The head of a desktop milling machine is a steel frame, 97.6 mm wide over its sides, with a flange at its foot and another whose underside is 158.4 mm above it; this part closes the front and sides against dry chips. With depths taken forward from the feed screw's axis and heights from the lower flange, the frame's sides have M3 threads 9 mm behind the axis at 11.5 and 146.5 mm, a fixed housing 64 mm wide reaches 18.5 mm forward from 143 mm up, and a slide comes down to 3 mm. Four posts on the slide, each 8 mm wide, two on each side and centred 25 mm from the middle, carry a bracket whose back moves 21 mm in front of the axis, and they sweep heights from 5.8 to 139.7 mm; 200 covers are needed a year, and they carry no load.

The front wall has only 2.5 mm between the fixed housing and the moving bracket. I use 1.21 mm steel sheet, laser-cut and folded into a U, 100 mm wide, that fits over the frame's sides. It leaves 0.3 mm to the housing and about 1 mm to the bracket. Four side screws hold it.

The height is 157.6 mm, with 0.4 mm of play at each flange. Two 9 mm slots give the posts 0.5 mm on each side. They are closed by a 2.5 mm bridge at the top and run out through the bend at the bottom.

Those slots would leave the lower front as three loose strips. A hem 88 mm wide and 9 mm deep, folded inward, ties them together and stays below the slide's lowest position. Two 11 mm tabs stiffen the top edge; they start 33 mm from the middle, just outside the housing. The sheet is powder coated.

The part in CadQuery (millimetres):

```python
"""Z cover. Origin on the feed screw's axis, 57.5 above the lower flange's upper face; y runs to the rear, z up."""

import cadquery as cq

THIN = 1.21
SHEET = 3.04
THIN_R = 1.2
THIN_BEND = THIN + THIN_R
HEAD_W = 100
HEAD_FRONT = -20
HEAD_SIDE_REAR = 16.5
HEAD_TOP = 104
HEAD_BOTTOM = -60.5
HEAD_SCREWS = [(9, -46), (9, 89)]
Z_SLOT_X, Z_SLOT_W, Z_SLOT_BRIDGE = 25, 9, 2.5
HEM_W, HEM_D, HEM_RELIEF, TAB_X, COVER_PLAY = 88, 9, 2, 33, 0.4
SIDES = (-1, 1)


def slab(x, y, z):
    """A box between two values on each axis."""
    center = (sum(x) / 2, sum(y) / 2, sum(z) / 2)
    return cq.Workplane("XY", origin=center).box(abs(x[1] - x[0]), abs(y[1] - y[0]), abs(z[1] - z[0]))


def both(size):
    return -size / 2, size / 2


half, low, high = HEAD_W / 2, HEAD_BOTTOM + SHEET + COVER_PLAY, HEAD_TOP - SHEET - COVER_PLAY
inside, notch = HEAD_FRONT + THIN, THIN_BEND + THIN / 2


def hem(x, width, z, up):
    """A lip bent to the rear at height z, centred on x; up is the side of it on which the front lies."""
    return (
        cq.Workplane("YZ", origin=(x, 0, 0))
        .moveTo(HEAD_FRONT, z + up * notch)
        .lineTo(HEAD_FRONT, z + up * THIN_BEND)
        .tangentArcPoint((HEAD_FRONT + THIN_BEND, z), relative=False)
        .lineTo(HEAD_FRONT + HEM_D, z)
        .lineTo(HEAD_FRONT + HEM_D, z + up * THIN)
        .lineTo(HEAD_FRONT + THIN_BEND, z + up * THIN)
        .tangentArcPoint((inside, z + up * THIN_BEND), relative=False)
        .lineTo(inside, z + up * notch)
        .close()
        .extrude(width / 2, both=True)
    )


cavity = (
    slab(both(HEAD_W - 2 * THIN), (inside, HEAD_SIDE_REAR), (low, high))
    .edges("|Z and <Y")
    .fillet(THIN_R)
)
cover = (
    slab(both(HEAD_W), (HEAD_FRONT, HEAD_SIDE_REAR), (low, high))
    .edges("|Z and <Y")
    .fillet(THIN_BEND)
    .cut(cavity)
    .cut(slab(both(HEM_W + 2 * HEM_RELIEF), (HEAD_FRONT, inside), (low, low + notch)))
    .union(hem(0, HEM_W, low, 1))
)
for s in SIDES:
    relief = (s * (TAB_X - HEM_RELIEF / 2), s * (HEM_W / 2 + HEM_RELIEF))
    slot = [s * Z_SLOT_X + u for u in both(Z_SLOT_W)]
    cover = (
        cover.cut(slab(relief, (HEAD_FRONT, inside), (high - notch, high)))
        .union(hem(s * (TAB_X + HEM_W / 2) / 2, HEM_W / 2 - TAB_X, high, -1))
        .cut(slab(slot, (HEAD_FRONT, HEAD_FRONT + notch), (low, high - Z_SLOT_BRIDGE)))  # bridged at the top
    )

screws = cq.Workplane("YZ").pushPoints(HEAD_SCREWS).circle(4 / 2).extrude(half, both=True)
result = cover.cut(screws)
```
